In a server, fans draw air past two heat sinks in line and the memory beside them. Too much takes the easy way past the memory. Steer it through the sinks, but leave the memory some.

Datum: lower front corner; x back, y up, z from floor to cover, in mm.
- Sinks: 88 wide, centred on y 142.6, x 215 to 487.
- Memory slots: y 41.3 to 94.5 and 190.7 to 243.9. Modules: x 185 to 319 and 347 to 481, tops at z 38.75.
- Lane y 3 to 41 is empty at x 206.
- Board: z 6.4, cut away below y 16 from x 196 to 468, where the tray's floor lies at z 1; screw heads 2.4 high at (333, 70) and (333, 236).
- Card holder: below y 38 at x 333.
- Tray walls: y 1.1 to 2.1 and 248.1 to 249.1, notched at x 193.9 to 204.1 down to z 39.
- Cover: z 41.15.

Lifts out by hand. 40,000 a year, flame-retardant.

Two long walls, one on each side of the sinks, make a duct with the board as its floor and the cover as its roof. They run from x 186 to the end of the rear sink. Between sink and memory slots there is only 4.1 mm, so each wall is 2.3 mm thick at the top. Lower down, it stands about 0.7 mm from the sink's base and 1.5 mm from the slots.

The piece is moulded in PC-ABS. Half a degree of draft thins the duct's walls to 1.7 mm at the board.

Between the two ranks of modules, a baffle on each side stops 3 mm above the board. That clears the screw heads and meters the memory's air. A rib at x 206 closes the empty lane down to the board's level. Below y 16, where the board is cut away, 5.4 mm stays open under it.

On its own, the lower baffle would not meter the air. It ends at y 39, and behind the rib air could spill into the lane and pass it there. Over the outermost module alone, 2.4 mm is open under the cover from x 213 to 319, about 250 mm², against 170 mm² under the baffle. So a third wall runs from the rib to the lower baffle, at y 38.7 to 40.7, from z 40.8 down to the board. Only the 0.35 mm under the cover stays open above it, about 45 mm². This wall is 2 mm thick at the top and 1.4 mm at the board, as it has to pass between the card holder, 0.7 mm away, and the memory slots, at least 0.6 mm away.

Flat strips, from z 39 to 40.8, tie it all together. The front one passes 0.25 mm over the modules and has 10 mm lugs that drop into the tray's notches. The cover, 0.35 mm above, keeps the shroud down, so it lifts out without tools.

The part in CadQuery (millimetres):

```python
"""Air shroud. Two walls duct the air through both sinks, and baffles meter the rest past the memory."""

import cadquery as cq

HEIGHT = 250.2
WALL_TOP = 40.4
DRAFT = 0.5
SHROUD_X, SHROUD_LUG, SHROUD_Z, SHROUD_T = (186, 213), (194, 204), (39, 40.8), 2.3
DUCT_HALF, RIB_X, BAFFLE_X, BAFFLE_GAP = 45.7, 206, 333, 3
LANE_WALL = (38.7, 40.7)  # between the card holder and the memory slots
STANDOFF = 4
BOARD_T = 2.4
BOARD_TOP = STANDOFF + BOARD_T
CPU_Y = 142.6
CPU_X = (270, 432)
SINK = (110, 88)
CARD_AT = (357, 35)


def about(middle, size):
    return middle - size / 2, middle + size / 2


def block(x, y, z, draft=0):
    """Extrudes a rectangle from z[0] to z[1]; draft narrows it on the way."""
    return (
        cq.Workplane("XY", origin=((x[0] + x[1]) / 2, (y[0] + y[1]) / 2, z[0]))
        .rect(x[1] - x[0], y[1] - y[0])
        .extrude(z[1] - z[0], taper=draft)
    )


under, rear, (low, high) = SHROUD_Z[0], CPU_X[1] + SINK[0] / 2, about(CPU_Y, 2 * DUCT_HALF)
near, far = CARD_AT[1] + 4, HEIGHT - 2.4

result = (
    block(SHROUD_X, (2.4, far), SHROUD_Z).edges("|Z").fillet(1)
    .union(block(SHROUD_LUG, (1.2, HEIGHT - 1.2), (under, WALL_TOP)))
    .union(block(about(BAFFLE_X, 12), (near, far), SHROUD_Z).edges("|Z").fillet(1))
)
for y in (low, high):
    wall = (SHROUD_X[0], rear), about(y, SHROUD_T)
    result = result.union(block(*wall, SHROUD_Z)).union(block(*wall, (under, BOARD_TOP), DRAFT))
result = result.union(block(about(RIB_X, SHROUD_T), (3, 41), (under, BOARD_TOP), DRAFT))
lane = (RIB_X, BAFFLE_X), LANE_WALL  # keeps the memory's air from passing the lower baffle
result = result.union(block(*lane, SHROUD_Z)).union(block(*lane, (under, BOARD_TOP), DRAFT))
for y in ((near, low + 0.5), (high - 0.5, far)):
    result = result.union(block(about(BAFFLE_X, SHROUD_T), y, (under, BOARD_TOP + BAFFLE_GAP), DRAFT))
```
